At the rear of a robot joint a thin steel tube turns with the output, at up to 41 rpm. One piece must fix a magnet ring to it and pass the tube's support on to a bearing. All distances are forward from the tube's rear end.

- Tube: 14.97 mm outside, 1 mm wall.
- Sensor chip: its face is at 9 mm and looks rearward. The magnet ring (29 × 16 mm, 1 mm thick, bonded) faces it at 0.4 mm.
- The gap is set on assembly, 0.5 mm either way, and locked. It must come off again to free the circuit board.
- Bearing: 17 mm bore, 23 mm outside, from 3.7 mm rearward. It sits in the cover and is pushed on last, so it must slide.
- The cover leaves a 31.5 mm bore ahead of the bearing.
- Before the cover is on, a hex key can reach in from the side.

Quantity: 1,500 a year.

Two jobs make two diameters: a 30.5 mm disc for the ring, and a 16.98 mm sleeve that slides into the bearing. The sleeve's wall is 1 mm, all that fits between tube and bearing. It ends level with the tube. The disc is 3.2 mm thick and stops 0.7 mm short of the bearing. Set fully rearward, by 0.5 mm, it stays 0.2 mm clear. A 3.4 mm disc would have no clearance left there, and would rub on the bearing's outer ring, which stands still.

The ring lies in a 29.03 mm recess on the front, behind a 0.5 mm lip that centres it for bonding. The 15 mm bore slides on the tube with 0.03 mm of play over 7.6 mm.

Two M2 set screws, 90° apart, lock it. They go through the middle of the disc, 3.2 mm thick, because the sleeve is too thin for a thread and lies inside the bearing. They can be loosened whenever the cover is off.

6061-T6 is not magnetic and turns easily. Bearing seat and bore are cut in one chucking, so that the tube runs true; the ring's seat follows in a collet.

The part in build123d (millimetres):

```python
"""Output encoder carrier.

z = 0 is the magnet ring's seat, 7.6 mm forward of the tube's rear end; z rises rearward.
"""

import math
from build123d import *

RING_Z = 13
RING_W = 13
FLEX_T = 3.5
HOUSING_L = 23
SHIELD_L = 10.5  # the bearing plate
CASE_L = 11.5  # the brake housing
FLEX_Z = RING_Z + RING_W
HOUSING_Z = FLEX_Z + FLEX_T
SHIELD_Z = HOUSING_Z + HOUSING_L
CASE_Z = SHIELD_Z + SHIELD_L
COVER_Z = CASE_Z + CASE_L
EDGE = 0.3
BREAK = 0.2
PILOT_FIT = 0.02  # the sleeve's play in the bearing
GLUE_GAP = 0.03  # off a bonded seat
TUBE_BEARING = (17, 23, 4)  # 6703-2RS
TUBE_SEAL = (15, 21, 3)
TUBE_D, TUBE_Z, TUBE_L = TUBE_SEAL[0], 1, 90
TUBE_END = TUBE_Z + TUBE_L
POST_L = 5
SET_ANGLES = (0, 90)
BOARD_Z = COVER_Z + POST_L
BOARD_T = 1.6
BOARD_TOP = BOARD_Z + BOARD_T
MAGNET_RING = (16, 29)
MAGNET_RING_T = 1
CHIP_H = 0.9
READ_GAP = 0.4
OUTPUT_RING_Z = BOARD_TOP + CHIP_H + READ_GAP
DISH_D, DISH_T, LIP_H, RING_SEAT_D = 30.5, 3.2, 0.5, MAGNET_RING[1] + GLUE_GAP  # set fully rearward, the disc stays 0.2 off the bearing
SLEEVE_Z = OUTPUT_RING_Z + MAGNET_RING_T  # where the ring's seat stands, from the joint's front face
SLEEVE_L, SLEEVE_SEAT_D, SLEEVE_SCREW = TUBE_END - SLEEVE_Z, TUBE_BEARING[0] - PILOT_FIT, DISH_T / 2
SLEEVE_OUT = [(DISH_D, -LIP_H, BREAK), (DISH_D, DISH_T, BREAK), (SLEEVE_SEAT_D, DISH_T), (SLEEVE_SEAT_D, SLEEVE_L, EDGE)]
SLEEVE_IN = [(RING_SEAT_D, -LIP_H, BREAK), (RING_SEAT_D, 0), (TUBE_D, 0, EDGE), (TUBE_D, SLEEVE_L)]


def corners(outside, inside):
    """The closed outline as (radius, z), with its chamfers."""
    loop, points = outside + inside[::-1], []
    for k, (d, z, *cut) in enumerate(loop):
        for near in (loop[k - 1], loop[(k + 1) % len(loop)]) if cut else ():
            run = math.hypot((near[0] - d) / 2, near[1] - z)
            points.append((d / 2 + (near[0] - d) / 2 * cut[0] / run, z + (near[1] - z) * cut[0] / run))
        if not cut:
            points.append((d / 2, z))
    return points


def section(outside, inside):
    """Half the section of a turned piece."""
    with BuildSketch(Plane.XZ) as sketch:
        with BuildLine():
            Polyline(*corners(outside, inside), close=True)
        make_face()
    return sketch.sketch


def radial(radius, angles, z):
    """Places on a round face, looking outward."""
    return [Rot(0, 0, a) * Pos(radius, 0, z) * Rot(0, 90, 0) for a in angles]


with BuildPart() as sleeve:
    revolve(section(SLEEVE_OUT, SLEEVE_IN), Axis.Z)
    with Locations(radial(DISH_D / 2, SET_ANGLES, SLEEVE_SCREW)):
        Hole(1, DISH_D / 2)

result = sleeve.part
```
